Inside a surge module, a thermal disconnect spring must be joined to a fuse. Design the piece that links them. 60,000 a year.

Datum: the end face of the fuse is y = 0, its axis is z = 0, and x = 0 is the plane that touches the side of its cap.
- Fuse: the cap is 6.35 mm in diameter and 6.3 mm long, to be soldered.
- Spring: 0.3 mm beryllium copper, 10 mm wide, from y = 9 to 19. Its flat root lies at z = -1.4 to 3.1 on a surface at x = 1.21 and is to be welded.
- Support: a plastic frame offers a flat face at x = 0 below z = -3.8. A housing rib, 1.4 mm thick, presses from the front at y = 5.
- Neighbour: a strip on the fuse's other pole starts at z = 6.4. Keep at least 3.2 mm from it.
- Lamp contact: 0.3 mm thick, it lies on the plane x = 0. Its nearest edge runs from y = -4.4, z = -1.9 to y = 0.2, z = -7. Keep the same distance from it.

It carries 10 kA surges (8/20 µs), and the spring's section is 3 mm². The spring's root must not move when it trips.

Both joints lie on flat planes 1.21 mm apart, so a flat strip of that thickness is enough, with no bends. I stamp it from brass and tin it after the spring is welded on. Brass resists current more than copper does, so a resistance weld heats it readily, and it takes solder well.

The strip runs from the fuse's end face to the spring's far edge, 19 mm. Its upper edge, at z = 3.1, stays 3.3 mm from the strip on the other pole. Under the spring it is 8.6 mm high. That backs the whole 4.5 mm root and laps 1.7 mm onto the plastic frame, which supports it. The rib presses the strip onto the fuse's cap.

Toward the fuse the lower edge slopes up, leaving 5.1 mm at the end. This keeps it 3.4 mm from the lamp contact. Even there the section is 5.1 × 1.21 = 6.2 mm², twice that of the spring, so the strip is not the weak link in a surge. All corners have a 1 mm radius.

CAD program (CadQuery, mm):

```python
"""Leaf carrier: joins the disconnect spring (the leaf) to the fuse.

The brief's datum lies at x = -BRASS / 2, y = CARTRIDGE_Y, z = CARTRIDGE_Z.
"""

import cadquery as cq

BRASS = 1.21
CARTRIDGE_Y = 17
CARTRIDGE_Z = 11.5
CARRIER_Z = (6, 14.6)  # strip between the leaf and the fuse
TRIP_Y = 31  # middle of the leaf's width
FUSE_W = 10

CARRIER = [
    (TRIP_Y - FUSE_W / 2 - 2, CARRIER_Z[0]),
    *[(TRIP_Y + FUSE_W / 2, z) for z in CARRIER_Z],
    (CARTRIDGE_Y, CARRIER_Z[1]),
    (CARTRIDGE_Y, CARTRIDGE_Z - 2),
]

result = (
    cq.Workplane("YZ")
    .polyline(CARRIER)
    .close()
    .extrude(BRASS / 2, both=True)
    .edges("|X")
    .fillet(1)
)
```
